This arm carries one motor of a six-rotor drone and leads its three wires to the hub. From the arm's root end, two 10 mm long clamps with 18 mm bores hold it at 6 and 88 mm, and the motor's axis stands at 359 mm. The motor's mount grips the arm out to 378 mm and has a 2.8 mm pip that enters from above at 372 mm. In the first clamp a 2.8 mm wide rib reaches 1.2 mm into the underside, from 1.5 to 7.4 mm. A fairing has 1.9 mm pips, above and below, at 288.8 mm. Thrust is 15 N upward, and the motor may rise 2.5 mm. The arm must pull out of its clamps lengthwise and be light; a knock should bend it before it shatters.

Stiffness decides the section. With an 18 mm outside and a 0.5 mm wall, the second moment is 1,053 mm⁴. The 271 mm beyond the second clamp bends 1.3 mm, and flexing between the clamps adds 0.4 mm, inside the 2.5 mm allowed. Stress at the clamp's face is only 34 MPa.

Drawn 7075-T6 tube weighs 29 g at this length. Carbon would be lighter, but it splinters where this dents. The 17 mm bore leaves ample room for wires.

The tube is sawn to 378 mm, and a mill adds the rest. A 3 mm slot, open at the root and 7.5 mm long, slides over the clamp's rib, so nothing blocks the way out. A 3 mm hole at 372 mm and a 2.2 mm one at 288.8 mm take the pips; both go through both walls. They lie far out, where bending is small. Anodising protects the surface.

The part in CadQuery (millimetres):

```python
"""Boom: the arm, along z from its root end at z = 0, with its underside toward -y.
The open slot in its root slides over the first clamp's rib, so a boom draws out once its clamp screws are slack."""

import cadquery as cq

TUBE_WALL = 0.5
MOTOR_R = 400.0
BOOM_D = 18.0
BOOM_ROOT, BOOM_L = 41.0, 378.0
KEY_HOLE_D = 3.0
INNER_CLAMP_R = 47.0
SLEEVE_L = 147.0
SLEEVE_KEY_HOLE_D = 2.2
CATCH_PITCH = 53.0
POD_R = 23.2
SLEEVE_R = MOTOR_R - POD_R - SLEEVE_L / 2


def tube(diameter, bore, length):
    return cq.Workplane("XY").circle(diameter / 2).circle(bore / 2).extrude(length)


KEY_FROM_END = INNER_CLAMP_R - BOOM_ROOT
BOOM_HOLES = ((SLEEVE_R + CATCH_PITCH / 2 - BOOM_ROOT, SLEEVE_KEY_HOLE_D), (BOOM_L - KEY_FROM_END, KEY_HOLE_D))

boom = tube(BOOM_D, BOOM_D - 2 * TUBE_WALL, BOOM_L)
for z, diameter in BOOM_HOLES:
    boom = boom.cut(cq.Workplane("XZ").moveTo(0, z).circle(diameter / 2).extrude((BOOM_D + 1) / 2, both=True))
boom = boom.cut(cq.Workplane("XZ").slot2D(2 * KEY_FROM_END + KEY_HOLE_D, KEY_HOLE_D, 90).extrude(BOOM_D))

result = boom
```
